- Holds a servo motor on a belt housing and lets it move to tension a toothed belt.
- Motor: flange 126 mm square and 12 mm thick, 110 mm spigot, four M8 screws on a 130 mm circle, 10 kg.
- Housing: a flat bed with four M8 threads, 45 mm either way from the motor's axis along the belt and 74 mm either way across it.
- A lug on the housing, 69 mm outward of the motor's axis but 68 mm at its foot, has two 6.6 mm holes, 60 mm either side of the middle and 5 mm above the bed.
- Adjustment: about 5 mm along the belt.
- Belt force: 13 N m on a 48 mm pulley.
- Two per robot, 2,000 a year.

The motor has to slide, stay square to the belt and then be locked, all from outside. A flat plate between motor and bed does this: 126 × 170 × 10 mm, laser-cut in S355, with the threads added afterwards.

The plate is as wide as the motor along the belt but longer across it. Its four slots so lie outside the flange, where washers and screw heads can be reached with the motor in place. Each slot is 21 × 9 mm, which gives an M8 screw 6 mm either way. Outward, the lug's foot stops the plate after 68 - 63 = 5 mm.

Two M6 threads in the edge take screws from the lug, which draw the plate outward evenly. The belt pulls with 13 / 0.024 = 540 N, far less than the friction under four M8 screws. The central hole is 0.5 mm larger than the spigot, because the belt's tension sets the motor's place. The motor's screws get 8 mm of thread.

The part in build123d (millimetres):

```python
"""Motor slide."""

import math
from collections import namedtuple
from build123d import *

X = Vector(1, 0, 0)
Y = Vector(0, 1, 0)
CENTRE = [(0, 0)]


def frame(origin, z, x):
    return Plane(origin, x_dir=x, z_dir=z).location


def polar(radius, angle):
    return radius * math.cos(math.radians(angle)), radius * math.sin(math.radians(angle))


def ring(circle, count, start=0.5):
    """Points on a bolt circle; start is in steps."""
    return [polar(circle / 2, 360 * (k + start) / count) for k in range(count)]


def grid(xs, ys):
    return [(x, y) for x in xs for y in ys]


PITCH = {3: 0.5, 4: 0.7, 5: 0.8, 6: 1, 8: 1.25, 10: 1.5, 12: 1.75, 16: 2, 20: 2.5, 24: 3}
CLEAR = {3: 3.4, 4: 4.5, 5: 5.5, 6: 6.6, 8: 9, 10: 11, 12: 13.5, 16: 17.5}
Pad = namedtuple("Pad", "name w h z top at", defaults=(CENTRE,))  # a faced rectangle
Seat = namedtuple("Seat", "name d z top core at lead", defaults=(0, CENTRE, 0))  # a bore with its floor at z, opened out from core
Spigot = namedtuple("Spigot", "name d z top outer")  # a register, cut in from outer
Mouth = namedtuple("Mouth", "name d z r at", defaults=(CENTRE,))  # the rounded edge of a bore
Holes = namedtuple("Holes", "name kind d z depth at pitch", defaults=(CENTRE, None))  # kind: drill, flat, tap or ream
Motor = namedtuple("Motor", "square corner spigot circle bolt flange frame length shaft shaft_l gap plug socket")
SMALL = Motor(126, 160, 110, 130, 8, 12, 120, 215, 24, 50, 64, (0, 0, -1), 23)
HOUSING_RIM = 74
SLIDE = (SMALL.square, 170, 10)
SLIDE_TRAVEL = 6
SLIDE_SCREWS, JACK_SCREWS = grid((-45, 45), (-HOUSING_RIM, HOUSING_RIM)), [(-60, 0), (60, 0)]
SLIDE_CUTS = [("face", Pos(), [Holes("motor screws", "tap", 8, SLIDE[2], SLIDE[2] + 3, ring(SMALL.circle, 4))]),
              ("edge", frame((SLIDE[0] / 2, 0, SLIDE[2] / 2), X, Y), [Holes("jack screws", "tap", 6, 0, 17, JACK_SCREWS)])]
SLIDE_HOLES = [(SMALL.spigot + 0.5, (0, 0)), *[((CLEAR[8] + 2 * SLIDE_TRAVEL, CLEAR[8], 4), p) for p in SLIDE_SCREWS]]


def rod(d, z0, z1, at=(0, 0)):
    return Solid.make_cylinder(d / 2, z1 - z0, Plane((*at, z0)))


def outline(points, radius=0):
    """A polygon in x and y, with rounded corners."""
    face = Face(Wire.make_polygon([(x, y, 0) for x, y in points]))
    return face.fillet_2d(radius, face.vertices()) if radius else face


def revolved(profile, radius=0):
    """A solid about z from (r, z) points; corners off the axis are rounded."""
    face = Face(Wire.make_polygon([(r, 0, z) for r, z in profile]))
    if radius:
        face = face.fillet_2d(radius, [v for v in face.vertices() if v.X > 0.01])
    return Solid.revolve(face, 360, Axis.Z)


def tube(d, bore, z0, z1):
    return revolved([(bore / 2, z0), (d / 2, z0), (d / 2, z1), (bore / 2, z1)])


def slab(face, z0, z1):
    return Solid.extrude(Pos(0, 0, z0) * face, (0, 0, z1 - z0))


def oblong(w, h, radius=0, at=(0, 0)):
    return Pos(at) * outline([(-w / 2, -h / 2), (w / 2, -h / 2), (w / 2, h / 2), (-w / 2, h / 2)], radius)


def hole_profile(f):
    """Threads stand at their major diameter; the tap drill goes three pitches on, the drill before a reamer 2 mm."""
    r, end = f.d / 2, f.z - f.depth
    if f.kind == "flat":
        return [(0, f.z), (r, f.z), (r, end), (0, end)]
    pitch = f.pitch or PITCH.get(f.d, 0)
    core, past = {"drill": (r, 0), "tap": (r - pitch / 2, 3 * pitch), "ream": (r - 0.125, 2)}[f.kind]
    return [(0, f.z), (r, f.z), (r, end), *([(core, end), (core, end - past)] if past else []), (0, end - past - core * math.tan(math.radians(20)))]


def cuts(features, side=Pos()):
    """What the machining of one side takes away."""
    for f in features:
        if isinstance(f, Holes):
            tool = revolved(hole_profile(f))
        elif isinstance(f, Pad):
            tool = slab(oblong(f.w, f.h), f.z, f.top)
        elif isinstance(f, Spigot):
            tool = tube(f.outer, f.d, f.z, f.top)
        elif isinstance(f, Mouth):
            tool = rod(f.d + 2 * f.r, f.z - f.r, f.z) - Pos(0, 0, f.z - f.r) * Solid.make_torus(f.d / 2 + f.r, f.r)
        elif isinstance(f, Seat) and f.lead:
            tool = revolved([(0, f.z), (f.d / 2, f.z), (f.d / 2, f.top - f.lead), (f.d / 2 + f.lead, f.top), (0, f.top)])
        else:
            tool = rod(f.d, f.z, f.top + 0.5)
        yield from (side * Pos(p) * tool for p in getattr(f, "at", CENTRE))


def machine(sides):
    for _, side, features in sides:
        if features:
            add(list(cuts(features, side)), mode=Mode.SUBTRACT, clean=False)


with BuildPart() as slide:
    with BuildSketch():
        Rectangle(*SLIDE[:2])
        for size, at in SLIDE_HOLES:
            with Locations(at):
                if isinstance(size, tuple):
                    RectangleRounded(*size, mode=Mode.SUBTRACT)
                else:
                    Circle(size / 2, mode=Mode.SUBTRACT)
    extrude(amount=SLIDE[2])
    machine(SLIDE_CUTS)

result = slide.part
```
